- This member runs along one side of a plant stand's top frame, from leg to leg, and carries the tub.
- Datum: its mid-length, the legs' outer faces, and the height of the legs' top ends.
- It stands on two 40 mm square legs centred at ±392.5 mm. The tub lies on it, 30 to 35 mm up.
- Corner plates lie against its outer face, flat out to ±410 mm. Their M6 bolts are at ±355 and ±384 mm, 12 mm up.
- Two 25 mm cross members hang from it on M6 bolts at ±135 mm, 18.5 mm in from the outer face. The bolt heads are 13 mm across.
- At worst, a stiff tub puts 800 N on each of those two heads. No lasting bend at 1.5 times that, and 5 mm of sag at most.
- The legs come in two hands, so one end needs a mark, hidden by the corner plate, which covers the last 80 mm.
- Outdoors, wet daily; 20,000 a year.

The two heads sit 237.5 mm from the legs' inner faces, so the member sees 190 N m all the way between them. I fold an angle from 4 mm S355 strip: a 26 mm flat flange for the tub and the cross members, and a 31 mm upright flange whose lower edge stands on the legs.

At the 6.6 mm bolt hole the section modulus is about 845 mm³. That gives 225 MPa, or 337 MPa at 1.5 times the load, against a yield of 355. In 3 mm it would yield. Twist still needs testing. Sag is 2.9 mm.

The strip is pierced and cropped flat, folded to a 4 mm inside radius, then zinc plated and powder coated. The end holes are 6.4 mm, a close fit that keeps the frame square. At 819 mm long, it stops 0.5 mm short of the corner plates' bends. A 4 mm witness hole between the bolts at one end marks the leg's hand.

The part in CadQuery (millimetres):

```python
"""Side angle, drawn upside down: z = 0 is its top face, z = 31 the edge that stands on the legs, y = 0 its outer face."""

import cadquery as cq

FRAME = 830  # square, over the gussets
ANGLE_Z, BOLT_Z, TOP_Z = 596, 608, 627  # top angles: lower edges, bolts, frame top
M6_CLOSE = 6.4
M6_HOLE = 6.6
GUSSET_T, GUSSET_R = 2.5, 2.5  # thickness, inside radius
ANGLE_BOLTS = (31, 60)
INSIDE = FRAME / 2 - GUSSET_T  # centre of the frame to the gussets' inner faces
ANGLE_W = 26
SIDE_T = 4
SIDE = (ANGLE_W, TOP_Z - ANGLE_Z, SIDE_T, SIDE_T)  # flat flange, upright flange, thickness, inside radius
SIDE_L = 2 * (INSIDE - GUSSET_R - 0.5)
CROSS_Y, CROSS_BOLT_X = 135, 394  # the hole stands clear of the bend
MARK_D = 4
MARK_U = 45


def folded_bar(length, width, height, t, r):
    """An L along X with its heel at the origin."""
    return (
        cq.Workplane("YZ")
        .polyline([(0, 0), (width, 0), (width, t), (t, t), (t, height), (0, height)])
        .close()
        .extrude(length / 2, both=True)
        .edges(cq.selectors.NearestToPointSelector((0, t, t)))
        .fillet(r)
        .edges(cq.selectors.NearestToPointSelector((0, 0, 0)))
        .fillet(r + t)
    )


def hole_pair(x, from_heel):
    return [(-x, from_heel), (x, from_heel)]


def bolt_row(drop):
    return [hole for u in ANGLE_BOLTS for hole in hole_pair(FRAME / 2 - u, drop)]


cross_holes = (
    cq.Workplane("XY")
    .pushPoints(hole_pair(CROSS_Y, INSIDE - CROSS_BOLT_X))
    .circle(M6_HOLE / 2)
    .extrude(SIDE_T)
)
bolt_holes = (
    cq.Workplane("XZ")
    .pushPoints(bolt_row(TOP_Z - BOLT_Z))
    .circle(M6_CLOSE / 2)
    .extrude(-SIDE_T)
)
mark_hole = (
    cq.Workplane("XZ")
    .center(FRAME / 2 - MARK_U, TOP_Z - BOLT_Z)
    .circle(MARK_D / 2)
    .extrude(-SIDE_T)
)

result = folded_bar(SIDE_L, *SIDE).cut(cross_holes).cut(bolt_holes).cut(mark_hole)
```
